Under the deck of a table tennis ball launcher, a pocket wheel turning anticlockwise pushes 40 to 40.6 mm balls to an outlet. This part is the way they roll in. Datum: wheel axis, table at z = 0, outlet along +x.

- Deck underside: z = 93. Wheel: radius 67.5, pockets centred at radius 47, underside z = 73.5.
- Outlet: centred on y = 0, 43 wide, sill at x = 110, z = 40.8. From x = 109 a hook hangs down to z = 85.
- A gearmotor hangs from this part: face at z = 61, diameter 37 centred on (0, −7), boss 12 × 6 on the axis, three M3 threads at radius 15.5 from its centre, at 60°, 180° and 300°.
- Bosses for 2.9 mm tapping screws: z = 89, radius 78.5, at 40°, 160° and 280°.
- It holds a bottom cover, top face z = 5.5, by four such screws at (±41, ±41).
- Jam torque: 0.8 N·m.
- 20,000 a year.

One ABS moulding can be ball way, motor mount and cover support at once, and 20,000 a year pay for its mould.

The floor lies at z = 51, 42 under the deck. The largest ball has 1.4 to spare, and a second one cannot climb over it. The ring's outer wall stands at radius 69, clear of the wheel. The way out leaves the ring at 28° to the outlet's direction and bends into it on a 60 radius, while the floor falls from 51 to 40.8.

A guide 2 thick crosses the ring and ends at z = 72.5, 1 under the wheel. It strips each ball from its pocket. The jam torque puts 0.8 / 0.0475 = 17 N on the ball there. The guide's foot starts at z = 48.5, inside the floor all the way. From z = 50 it would hang free past x = 63, where the floor has fallen below that: a slot up to 1.1 high would stay open under the guide's outer end, and a mould that opens straight cannot form it.

The motor reaches 25.5 from the axis, so a mound with an inner radius of 25.8 covers it. The walls are 3 thick and drop to z = 80 at the outlet, under the hook. This drop starts at x = 66, past the screw ear at 40°. From x = 56 it would also plane off the ear: at the screw its top would lie 0.7 short of the boss, and tightening would bend the ear. Four hollow posts reach down to the cover; their cores avoid thick sections.

The model, in CadQuery:

```python
"""Ball track."""

from math import cos, radians, sin, tan
import cadquery as cq

WAY = 43  # clear width of the channel
DRAFT = 1.0
RIB_DRAFT = 0.5
PILOT_D = 2.3
CLEAR_D = 3.3
DECK_Z = 96
BASE_WALL = 3
FLOOR_Z = 4
FLOOR_T = 1.5
FLOOR_SCREWS = [(x, y) for x in (-41, 41) for y in (-41, 41)]  # into posts under the track
FLOOR_POST_D, FLOOR_PILOT_L = 7, 10
TRACK_H = 42  # clear height of the ring under the deck
TRACK_WALL, TRACK_Z, TRACK_R, TRACK_TOP, TRACK_END = 3, DECK_Z - BASE_WALL - TRACK_H, 47.5, 89, 110
RAMP_X, RAMP_END_Z, WALL_END_Z = 58, 40.8, 80
EXIT_ANGLE, EXIT_BEND = 28, 60  # the angle of the way out of the ring to the outlet's direction, +x, and its bend's radius
MOUND_R, MOUND_Z, MOUND_EDGE, GUIDE_T = 28.8, 64, 3, 2
TRACK_EARS, TRACK_EAR_R = (40, 160, 280), 78.5
POCKET_WHEEL_Z = (73.5, 92.3)
FEED_MOTOR_OFF = 7
FEED_BOLT_R = 15.5
FEED_BOSS = (12, 6)


def polar(r, angle, centre=(0, 0)):
    return centre[0] + r * cos(radians(angle)), centre[1] + r * sin(radians(angle))


def post(at, d, start, end, angle=RIB_DRAFT):
    """A round boss or core pin that has the diameter d at its free end."""
    height = abs(end - start)
    root = d + 2 * height * tan(radians(angle))
    way = cq.Vector(0, 0, 1 if end > start else -1)
    return cq.Workplane(obj=cq.Solid.makeCone(root / 2, d / 2, height, cq.Vector(*at, start), way))


def pilot(at, mouth, floor):
    """The cored hole of a tapping screw; it has its size half way down."""
    return post(at, PILOT_D - abs(floor - mouth) * tan(radians(RIB_DRAFT)), mouth, floor)


def exit_way(half, bottom, top):
    """The way out of the ring: straight on, then a bend toward the outlet. It has its true width at TRACK_Z."""
    low, high = [(z - TRACK_Z) * tan(radians(RIB_DRAFT)) for z in (bottom, top)]
    right, left = 0.1 - half - TRACK_R, half - TRACK_R
    section = [(right - low, bottom), (left + low, bottom), (left + high, top), (right - high, top)]
    # The bend ends where the middle of the way meets y = 0
    bend_y = -TRACK_R - EXIT_BEND
    length = (-bend_y * cos(radians(EXIT_ANGLE)) - EXIT_BEND) / sin(radians(EXIT_ANGLE))
    straight = cq.Workplane("YZ").polyline(section).close().extrude(length)
    bend = (
        cq.Workplane("YZ", origin=(length, 0, 0))
        .polyline(section)
        .close()
        .revolve(EXIT_ANGLE, (bend_y, 0, 0), (bend_y, -1, 0))
    )
    return straight.union(bend).rotate((0, 0, 0), (0, 0, 1), EXIT_ANGLE)


def track_room(wall):
    """The ring and the way out of it, grown by wall; its floor ramps down to the outlet."""
    half = WAY / 2 + wall
    bottom, top = 25, TRACK_TOP + 5
    ring_r = TRACK_R + half - (TRACK_Z - bottom) * tan(radians(RIB_DRAFT))
    slope = (TRACK_Z - RAMP_END_Z) / (TRACK_END - RAMP_X)
    side = [(-90, TRACK_Z - wall), (RAMP_X, TRACK_Z - wall), (RAMP_X + 70, TRACK_Z - wall - 70 * slope), (RAMP_X + 70, 110), (-90, 110)]
    return (
        post((0, 0), 2 * ring_r, top, bottom)
        .union(exit_way(half, bottom, top))
        .intersect(cq.Workplane("XZ").polyline(side).close().extrude(90, both=True))
    )


def track_side():
    """The track seen from the side: past the screw ear at 40 degrees its walls fall toward the outlet."""
    corners = [(-150, 0), (TRACK_END - 1.4, 0), (TRACK_END, WALL_END_Z), (RAMP_X + 8, TRACK_TOP), (-150, TRACK_TOP)]
    return cq.Workplane("XZ").polyline(corners).close().extrude(150, both=True)


def mound(inset):
    body = post((0, 0), 2 * (MOUND_R - inset), TRACK_Z - 1 - 3 * bool(inset), MOUND_Z - inset, DRAFT)
    if inset < MOUND_EDGE:
        body = body.faces(">Z").edges().fillet(MOUND_EDGE - inset)
    return body


def guide():
    """A drafted rib that has its true size at its free end."""
    foot, top = TRACK_Z - 2.5, POCKET_WHEEL_Z[0] - 1  # its foot stays inside the floor down the ramp too
    grow = 2 * (top - foot) * tan(radians(RIB_DRAFT))
    length = 80
    return (
        cq.Workplane("XY", origin=(0, 0, foot))
        .center(length / 2, WAY / 2 + 0.3 + GUIDE_T / 2 - TRACK_R)
        .rect(length + grow, GUIDE_T + grow)
        .extrude(top - foot, taper=RIB_DRAFT)
        .rotate((0, 0, 0), (0, 0, 1), EXIT_ANGLE)
        .intersect(post((0, 0), 2 * TRACK_R + WAY + 2, foot, top))
    )


def post_well(at):
    return post(at, FLOOR_POST_D - 3.2, TRACK_Z + 0.5, FLOOR_Z + FLOOR_T + FLOOR_PILOT_L + 1.6)


FEED_BOLTS = [polar(FEED_BOLT_R, a, (0, -FEED_MOTOR_OFF)) for a in (60, 180, 300)]

under, sole = TRACK_Z - TRACK_WALL, FLOOR_Z + FLOOR_T

ear_start, ear_end = TRACK_R + WAY / 2, TRACK_EAR_R + 3
ears = (
    cq.Workplane("XY", origin=(0, 0, TRACK_TOP - TRACK_WALL))
    .polarArray((ear_start + ear_end) / 2, TRACK_EARS[0], 360, len(TRACK_EARS))
    .rect(ear_end - ear_start, 9)
    .extrude(TRACK_WALL)
    .edges("|Z")
    .fillet(2.5)
)
track = track_room(TRACK_WALL).union(ears).cut(track_room(0)).intersect(track_side())

# The mound houses the motor; the low guide strips each ball from the pocket wheel
track = track.union(mound(0)).union(guide()).cut(mound(TRACK_WALL))
motor_holes = (
    cq.Workplane("XY", origin=(0, 0, under))
    .circle((FEED_BOSS[0] + 0.2) / 2)
    .pushPoints(FEED_BOLTS)
    .circle(3.4 / 2)
    .extrude(MOUND_Z - under)
)
ear_holes = (
    cq.Workplane("XY", origin=(0, 0, TRACK_TOP - 5))
    .pushPoints([polar(TRACK_EAR_R, a) for a in TRACK_EARS])
    .circle(CLEAR_D / 2)
    .extrude(5)
)
track = track.cut(motor_holes).cut(ear_holes)

# Hollow posts reach down to the bottom cover
for at in FLOOR_SCREWS:
    track = (
        track.union(post(at, FLOOR_POST_D, under + 0.5, sole))
        .cut(pilot(at, sole, sole + FLOOR_PILOT_L))
        .cut(post_well(at))
    )

result = track
```
